The last joint of a palletizing arm needs a tool face that users can bolt grippers to. It must come off without opening the joint.

Datum: the joint's output face is z = 0, and the tool hangs toward −z. From that face a spigot stands out, 75.96 across and 4 long. Round it are twelve M4 clearance holes on a 93 circle, every 30° from 15°, with threads behind them in the gear. A 4 mm dowel on the same circle at 90° sets the angle. The joint's housing is 112 across.

The tool face is ISO 9409-1-63-4-M6: four M6 on a 63 circle at 45°, a 40 H7 recess and a 6 mm dowel at 0°.

The joint has an open cable tube on its axis; dust and splashes must not enter it, with or without a tool.

Load: 300 N down, 75 N m of bending, 125 N m of twist. 300 a year.

Because the joint stays shut, the flange's own bolts must go in from the tool side and lie outside the tool face. That gives the stepped shape: 110 mm at the joint, 104 mm in the middle, 80 mm at the tool. The twelve M4 heads sink 8 mm into the shoulder of the middle step, clear of any gripper. At 125 N m each bolt's share at the 93 mm circle is 125 / (0.0465 × 12) = 224 N.

The tool face lies 49 mm below the joint. That depth holds 15 mm of M6 thread and leaves the heads reachable beside the 80 mm nose.

The 40 mm recess is 6 mm deep and blind. A 4 mm floor closes it, so the cable tube stays shut even with no gripper fitted. Above the floor the piece is bored out from the joint side. The floor does not shut the seam at the joint's face, where metal meets metal and the bolt holes cross: that face gets an unbroken ring of flange sealant between spigot and bolts, renewed each time the flange is fitted.

It is turned from 6061-T6 from both ends, then milled for the holes.

The part in CadQuery (millimetres):

```python
"""Tool flange."""

from math import cos, radians, sin
import cadquery as cq

LEAD = 0.5  # lead-in chamfer of bores and spigots
TIGHT = 0.02
CLEAR = {3: 3.4, 4: 4.5, 5: 5.5, 6: 6.6, 8: 9, 16: 17.5}
PITCH = {3: 0.5, 4: 0.7, 5: 0.8, 6: 1, 8: 1.25, 16: 2}
HEAD = {3: 5.5, 4: 7, 5: 8.5, 6: 10, 8: 13, 16: 24}

SPIGOT = 4  # pilot of every link face
PILOT, PCD, BOLTS, SCREW, DOWEL = 76, 93, 12, 4, 4
TOOL_STEPS = ((55, 16), (52, 31), (40, 49))  # radius and depth of the tool flange's steps
TOOL_BOLT_SEAT = 23
TOOL_PCD, TOOL_RECESS, TOOL_RECESS_H, TOOL_DOWEL = 63, 40, 6, 6  # ISO 9409-1-63-4-M6
TOOL_FLOOR = 4  # over the recess; it shuts the last joint's cable tube against dust and water
TOOL_THREAD = 15


def circle_of(pcd, count, first):
    return [(pcd / 2 * cos(radians(first + 360 * k / count)), pcd / 2 * sin(radians(first + 360 * k / count))) for k in range(count)]


def link_bolts():
    """Their friction alone carries three times the standing torque of arm and payload."""
    return circle_of(PCD, BOLTS, 180 / BOLTS)


def from_below(z):
    return cq.Workplane(cq.Plane(origin=(0, 0, z), xDir=(1, 0, 0), normal=(0, 0, -1)))


def revolved(points):
    """A round piece from its section (radius, z)."""
    return cq.Workplane("XZ").polyline(points).close().revolve(360, (0, 0, 0), (0, 1, 0))


def drilled(d, depth, thread=0, length=0):
    """The cutter of a blind hole with a drill's point; its first length may be a thread."""
    mouth = [(thread / 2, 0), (thread / 2, -length), (d / 2, -length)] if thread else [(d / 2, 0)]
    cutter = revolved([(0, 0), *mouth, (d / 2, -depth), (0, -depth - 0.3 * d)]).val()
    return lambda loc: cutter.moved(loc)


def tapped(d, length):
    return drilled(d - PITCH[d], length + 2 * PITCH[d], d, length)


TOOL_H = TOOL_STEPS[-1][1]


def tool_flange_outline():
    (a, za), (b, zb), (c, zc) = TOOL_STEPS
    pilot, recess, floor = PILOT / 2, TOOL_RECESS / 2, TOOL_RECESS_H - zc
    return [(pilot + LEAD, 0), (a - LEAD, 0), (a, -LEAD), (a, 1 - za), (a - 1, -za), (b, -za), (b, 1 - zb), (b - 1, -zb), (c, -zb), (c, 1 - zc), (c - 1, -zc),
            (recess + LEAD, -zc), (recess, LEAD - zc), (recess, floor), (0, floor), (0, floor + TOOL_FLOOR), (recess - 4, floor + TOOL_FLOOR),
            (recess - 4, -24), (pilot - 3, -24), (pilot - 3, -SPIGOT - 1), (pilot, -SPIGOT - 1), (pilot, -LEAD)]


def make_tool_flange():
    """Is bolted to the gear from below, so it is changed with the wrist shut."""
    bolt_face = TOOL_STEPS[1][1]
    return (
        revolved(tool_flange_outline())
        .copyWorkplane(from_below(-bolt_face))
        .pushPoints(link_bolts())
        .cboreHole(CLEAR[SCREW], HEAD[SCREW] + 0.5, bolt_face - TOOL_BOLT_SEAT, bolt_face)
        .copyWorkplane(cq.Workplane("XY"))
        .pushPoints([(0, PCD / 2)])
        .cutEach(drilled(DOWEL - TIGHT, DOWEL + 3), True)
        .copyWorkplane(from_below(-TOOL_H))
        .pushPoints(circle_of(TOOL_PCD, 4, 45))
        .cutEach(tapped(6, TOOL_THREAD), True)
        .pushPoints([(TOOL_PCD / 2, 0)])
        .cutEach(drilled(TOOL_DOWEL - TIGHT, 9), True)
    )


result = make_tool_flange()
```
